The torso of an exoskeleton's wearer is held by two fabric flaps that wrap forward from the sides. They need a soft inner face against the ribs. Two linings per set, 200 a year.

A flap is 3 mm thick and 248 mm high, with 30 mm corner radii. As worn, seen from above, it runs straight for 54 mm along the side, turns through 90° with an inside radius of 107 mm, and runs straight for 40 mm across the front. The lining lies against its inside. Webbing is sewn to the flaps, and their edges rub on clothing whenever they are opened, so the lining's edge must not show or peel there.

Wearers differ in girth, so the flap must stay supple. Pressure is what a hand-tightened belt gives.

Foam sheet 4 mm thick softens the flap and still bends with it round different waists. It is cut flat by laser, then bonded in.

I keep it 8 mm inside the flap on all four edges. That makes it 232 mm high, with straight runs of 46 and 32 mm. The fabric's rim then hides the foam's edge from outside, and it is the rim that rubs on clothing when the flap is opened. On the inside the foam's 4 mm edge stays bare: it shows while the flap is open, but lies 8 mm back from the edge that rubs. So the need that it must not show is missed. A stretch cloth 1 mm thick must go over the bonded foam and be sewn to the rim all round. Beside the foam it takes 1 mm for its thickness and 6 mm for the seam, 7 of the rim's 8 mm, so the foam stays as drawn. Corners of 24 mm radius follow the flap's own and give the bond no sharp corner to peel from.

Because it lies inside the curve, its length comes from its own middle: radius 103 + 2 = 105 mm, so the bend takes 105 × π / 2 = 165 mm. With the straight runs the flat piece is 243 mm long. Cut to the flap's longer curve, it would wrinkle. Top and bottom are alike, so one shape fits both sides.

CAD program (FreeCAD, mm):

```python
"""Flap lining."""

import math
import FreeCAD as App
import Part
from FreeCAD import Vector

WRAP_Y = 152
WRAP_X = 144
WRAP_W = 248

t = 4
width = WRAP_W - 16
base = (-12, WRAP_X - 110)
radius, flat = 103, WRAP_Y - 120
corner = 24


def make_flap_lining():
    # Side profile: base, 90 degree bend, upright flange
    y = -width / 2
    x0, x1 = base
    outer = radius + t
    top = outer + flat
    s = math.sqrt(0.5)

    def point(x, z):
        return Vector(x, y, z)

    def on_bend(r):
        return point(x1 + r * s, outer - r * s)

    edges = [
        Part.LineSegment(point(x0, 0), point(x1, 0)).toShape(),
        Part.Arc(point(x1, 0), on_bend(outer), point(x1 + outer, outer)).toShape(),
        Part.LineSegment(point(x1 + outer, outer), point(x1 + outer, top)).toShape(),
        Part.LineSegment(point(x1 + outer, top), point(x1 + radius, top)).toShape(),
        Part.LineSegment(point(x1 + radius, top), point(x1 + radius, outer)).toShape(),
        Part.Arc(point(x1 + radius, outer), on_bend(radius), point(x1, t)).toShape(),
        Part.LineSegment(point(x1, t), point(x0, t)).toShape(),
        Part.LineSegment(point(x0, t), point(x0, 0)).toShape(),
    ]
    sheet = Part.Face(Part.Wire(edges)).extrude(Vector(0, width, 0))

    # The four sheet corners are the only edges as long as the sheet is thick
    corners = [e for e in sheet.Edges if abs(e.Length - t) < 1e-4]
    return sheet.makeFillet(corner, corners)


result = make_flap_lining()
Part.show(result)
```
